The nose cowling of a propeller aircraft is 0.8 mm 5052 aluminium sheet and ends in an open mouth behind the spinner. Its bare edge would flutter and cut hands. Each removable side panel is to carry half of an edging round the mouth.

- Mouth outline: 472 mm wide and 234 mm high, with rounded corners. It is symmetrical left and right.
- Propeller shaft: its axis lies 88 mm above the mouth's lowest point, and its flange is 100 mm across.
- The engine sways a few millimetres on its mounts.
- The spinner begins 22 mm ahead of the cowling's edge.
- At least 91 cm² must stay open for cooling air.
- The side panels come off sideways with the propeller in place.
- Each side panel reaches up to 141 mm above the mouth's lowest point. A separate cap, which comes off upward, forms the top of the mouth.
- Needed: 24 halves a year.

Each half is a flat C-shaped plate that stands on the cowling's front edge. A plate is stiff in its own plane, which is the direction in which a thin edge moves. Rolling the edge itself over would need a tool for a shape that curves all round.

I use 2 mm 5052-H32. It welds well to the panel's own alloy, and it leaves about 20 mm to the spinner. The plate's outside follows the mouth, and it is 14 mm wide. Below the shaft its inner edge is then 74 mm from the axis, so the 50 mm radius flange has 24 mm to sway.

The opening left is about 444 × 206 mm, many times the 91 cm² that the engine needs. The halves stop 0.25 mm short of the centreline on each side, so the panels go on without touching. Laser cutting gives the whole outline from flat sheet. It leaves sharp edges, which would still cut hands, so all of them are rounded to 0.5 mm by hand before welding. The model shows them square.

The weld to the side panel alone wouldn't steady the whole mouth. The plate's last 280 mm or so would stand free in front of the cap: this arm could flutter fore and aft, and the cap's own edge wouldn't be stiffened. One plate can't be welded to both panel and cap, since they come off in different directions. So three M4 x 10 button screws hold each arm to the cap, through 4.5 mm holes in the middle of its width, and no more than about 90 mm is left free between fixings. The heads are 2.2 mm high, which leaves about 18 mm to the plane where the spinner begins. They lie outside the 200 mm spinner, so a long key reaches them from ahead with the blades turned aside. The screws come out before the cap or a side panel is taken off.

I ask the cap's designer for six tabs inside the cap's front edge, one behind each hole. Each is 1.5 mm 5052, 20 mm wide, with its front leg flush with the edge and a self-locking M4 nut fixed behind it. The leg ends within 14 mm of the mouth's outline, so it takes nothing from the opening. The tabs are bonded in while they are screwed to the plates, so that the holes meet.

The model, in FreeCAD:

```python
"""Inlet rim: the half at x > 0. x runs across from the centreline, y through the plate, and z up from the runway.
The mouth's lowest point lies at z = 1062, and the propeller shaft's axis at z = 1150."""

import FreeCAD as App
import Part
from FreeCAD import Vector

COWL_KEEL_Z = 1060
COWL_KEEL_VEE = 34
COWL_BELLY_Y = 226
COWL_CHINE_Y = 238
COWL_CHINE_Z = 1192
COWL_CROWN_Z = 1296
COWL_SHOULDER_Y = 200


def both_sides(corners):
    """The corners of the half at u > 0, rising, and their mirror images."""
    return [*corners, *((-u, *rest) for u, *rest in reversed(corners) if u)]


def contour(corners, wall):
    """The wire of a polygon whose corners (u, v, reach) are blended over that reach, a wall's thickness inside it."""
    points = [Vector(u, 0, v) for u, v, _ in corners]
    rows = []
    for k, p in enumerate(points):
        reach = corners[k][2]
        start = p + (points[k - 1] - p).normalize() * reach
        end = p + (points[(k + 1) % len(points)] - p).normalize() * reach
        row = []
        for t in (i / 6 for i in range(7)):
            along = (p - start) * (1 - t) + (end - p) * t
            inward = Vector(-along.z, 0, along.x).normalize()
            row.append(start * (1 - t) ** 2 + p * (2 * t * (1 - t)) + end * t ** 2 + inward * wall)
        rows.append(row)
    edges = []
    for row, following in zip(rows, rows[1:] + rows[:1]):
        curve = Part.BSplineCurve()
        curve.interpolate(Points=row, Parameters=[float(i) for i in range(len(row))])
        edges.append(curve.toShape())
        edges.append(Part.LineSegment(row[-1], following[0]).toShape())
    return Part.Wire(edges)


COWL_MOUTH = both_sides([
    (0, COWL_KEEL_Z, 25),
    (COWL_BELLY_Y, COWL_KEEL_Z + COWL_KEEL_VEE, 48),
    (COWL_CHINE_Y, COWL_CHINE_Z, 22),
    (COWL_SHOULDER_Y, COWL_CROWN_Z, 62)])

GRILLE_THICK = 2
GRILLE_RIM = 14
CAP_SCREWS, CAP_HOLE = ((14, 1289), (100, 1289), (186, 1276)), 4.5  # x and z of the M4 screws that hold the plate's arm to the cap


def make_inlet_rim():
    """All its edges are rounded to 0.5 by hand before welding; here they are square."""
    opening = Part.Face(contour(COWL_MOUTH, GRILLE_RIM))
    holes = [Part.Face(Part.Wire(Part.makeCircle(CAP_HOLE / 2, Vector(x, 0, z), Vector(0, 1, 0)))) for x, z in CAP_SCREWS]
    half = Part.makeBox(300, 10, 300, Vector(0.25, -5, 1030))
    rim = Part.Face(contour(COWL_MOUTH, 0)).cut([opening, *holes]).common(half)
    through = Vector(0, GRILLE_THICK / 2, 0)
    return rim.extrude(through).fuse(rim.extrude(-through)).removeSplitter()


result = make_inlet_rim()
Part.show(result)
```
